Turning the current dial of an overload relay must shift the pivot of its release lever. This part carries that pivot.

Datum: the axis of a fixed post, and the cover's inner face. Sizes are right, up and behind the cover.
- The post tapers from 2.6 mm at its shoulder, 9.9 mm behind, to 2.43 mm at its tip, 0.3 mm behind.
- The release lever turns on a 1.2 mm pin, 11 mm up. It starts 3.0 mm behind, and a spring pulls on it 8.4 mm behind. At rest the lever pushes the pin left with about 1.1 N.
- A calibrating eccentric with a 4.4 mm body sits 14.3 mm right and 25.3 mm up. It touches the dial's cam 26.1 mm up and follows it over about 4 mm.
- A tension spring must hold it on the cam with about 2 N. The spring is 7.8 mm long when free, has 0.33 N/mm, and hooks on a fixed peg 24 mm right, 3.3 mm up and 5 mm behind.

Cabinet air is -20 to 55 °C. Make 200,000 a year.

The setting depends on where this link holds a pivot, so it must not swell or rock. PBT-GF30 takes up little moisture. It is injection moulded, with one slide for the notch in the spring peg.

- **Plate:** 2.5 mm thick, in the 3 mm between cover and release lever.
- **Ratio:** the release pivot is 11 mm up and the cam contact 26.1 mm, so 4 mm at the cam becomes 4 x 11 / 26.1 = 1.7 mm at the pivot.
- **Hub:** 9.5 mm long. Both springs pull within its length, so they do not tip the link off its post. The bore tapers like the post and keeps about 0.15 mm of play.
- **Spring peg:** 17.7 mm right and 18.9 mm up. The spring is stretched 7.5 mm and pulls with 2.5 N on a 23.5 mm arm. That gives 2.5 x 23.5 / 26.1 = 2.3 N at the cam. The release lever at rest takes off 1.1 x 11 / 26.1 = 0.5 N, which leaves 1.8 N, still about the 2 N asked.
- **Holes:** 1.19 mm grips the pivot pin; 4.5 mm lets the eccentric turn for calibration.

The part in FreeCAD (millimetres):

```python
"""Adjusting link. x runs right and z up from the post's axis; y runs back from the cover's outer face, 1.5 mm in front of its inner face."""

import FreeCAD as App
import Part
from FreeCAD import Vector
from math import cos, hypot, radians, sin, tan

DRAFT = 0.5
PLAY = 0.1
LINK_AT, LEVER_AT, ROCKER_AT, ANCHOR = (-7, 61), (-7, 72), (-1.5, 79.5), (0.8, 85.7)
LINK_Y = (1.8, 4.3)
LINK_SPRING_Y = 6.5
TAIL = 10.5
PEG_R = 0.8
PIVOT_D = 1.2
LINK_HUB_Y = 11.3
SPRING_SPAN = hypot(ANCHOR[0] - ROCKER_AT[0], ANCHOR[1] - ROCKER_AT[1] + TAIL)
LINK_POST, LINK_SPRING_ANGLE = (17, 64.3), 112
DIAL_X = 12.5
AMPS = (2.5, 4)
SETTING = 3.5
DEG_PER_AMP = 136
CAM_BASE = 2.3
CAM_LIFT = 4.3
FOLLOWER_D, ADJUSTER_D, ADJUSTER_Z, ECCENTRIC = 2.2, 4.4, 87.1, 0.8


def disc(u, v, diameter, start, end, taper=0):
    """A round along y from start to end; taper narrows it toward its end."""
    base, way, height = Vector(u, start, v), Vector(0, end - start, 0), abs(end - start)
    if taper:
        return Part.makeCone(diameter / 2, diameter / 2 - height * tan(radians(taper)), height, base, way)
    return Part.makeCylinder(diameter / 2, height, base, way)


def arm(a, b, width):
    """A bar with round ends between two centres."""
    start, end = Vector(a[0], LINK_Y[0], a[1]), Vector(b[0], LINK_Y[0], b[1])
    along = (end - start).normalize() * (width / 2)
    side = Vector(-along.z, 0, along.x)
    outline = [
        Part.LineSegment(start + side, end + side),
        Part.Arc(end + side, end + along, end - side),
        Part.LineSegment(end - side, start - side),
        Part.Arc(start - side, start - along, start + side),
    ]
    face = Part.Face(Part.Wire([curve.toShape() for curve in outline]))
    return face.extrude(Vector(0, LINK_Y[1] - LINK_Y[0], 0))


def spring_peg(root, middle, place):
    """A peg along y, notched above; a spring's hook rocks on the notch's ridge at y = middle."""
    u, v = place
    corners = [(-1, -0.55), (0, 0.4), (1, -0.55), (1, 1), (-1, 1), (-1, -0.55)]
    outline = Part.makePolygon([Vector(u + x, middle - 0.5, v + z) for x, z in corners])
    notch = Part.Face(outline).extrude(Vector(0, 1, 0))
    ridge = Vector(u, middle, v + 0.4)
    notch = notch.makeFillet(0.3, [e for e in notch.Edges if (e.CenterOfMass - ridge).Length < 1e-4])
    return disc(u, v, 2 * PEG_R, root, middle + 1.3).cut(notch)


def polar(radius, angle, u=0, v=0):
    return u + radius * cos(radians(angle)), v + radius * sin(radians(angle))


def seen_from(origin, point):
    return point[0] - origin[0], point[1] - origin[1]


def cam_curve():
    """The cam falls with the square of the current, so the travel to trip grows as the heat does: 2 at 2.5 A, 4.8 at 4 A."""
    currents = [AMPS[0] + step / 8 for step in range(-1, 14)]
    points = [polar(CAM_BASE + CAM_LIFT * (AMPS[1] ** 2 - i ** 2) / (AMPS[1] ** 2 - AMPS[0] ** 2), 180 + DEG_PER_AMP * (i - SETTING))
              for i in currents]
    curve = Part.BSplineCurve()
    curve.interpolate([Vector(x, y, 0) for x, y in points])
    return curve.toShape()


ADJUSTER_AT = (DIAL_X + cam_curve().optimalBoundingBox().XMin - FOLLOWER_D / 2, ADJUSTER_Z)
LINK_PEG = polar(SPRING_SPAN, LINK_SPRING_ANGLE, *LINK_POST)

lever, top = seen_from(LINK_AT, LEVER_AT), seen_from(LINK_AT, (ADJUSTER_AT[0], ADJUSTER_Z - ECCENTRIC))
peg = seen_from(LINK_AT, LINK_PEG)

link = arm((0, 0), lever, 4.6).multiFuse([
    arm(lever, top, 4),
    arm(top, peg, 3),
    disc(*top, ADJUSTER_D + 2.4, *LINK_Y),
]).removeSplitter()
link = link.fuse(disc(0, 0, 4.6, LINK_Y[1], LINK_HUB_Y, DRAFT))
link = link.fuse(spring_peg(LINK_Y[1], LINK_SPRING_Y, peg)).removeSplitter()
link = link.cut(disc(0, 0, 2.75, LINK_HUB_Y, LINK_Y[0], DRAFT))
link = link.cut(disc(*lever, PIVOT_D - 0.01, *LINK_Y))
link = link.cut(disc(*top, ADJUSTER_D + PLAY, *LINK_Y))

result = link.removeSplitter()
Part.show(result)
```
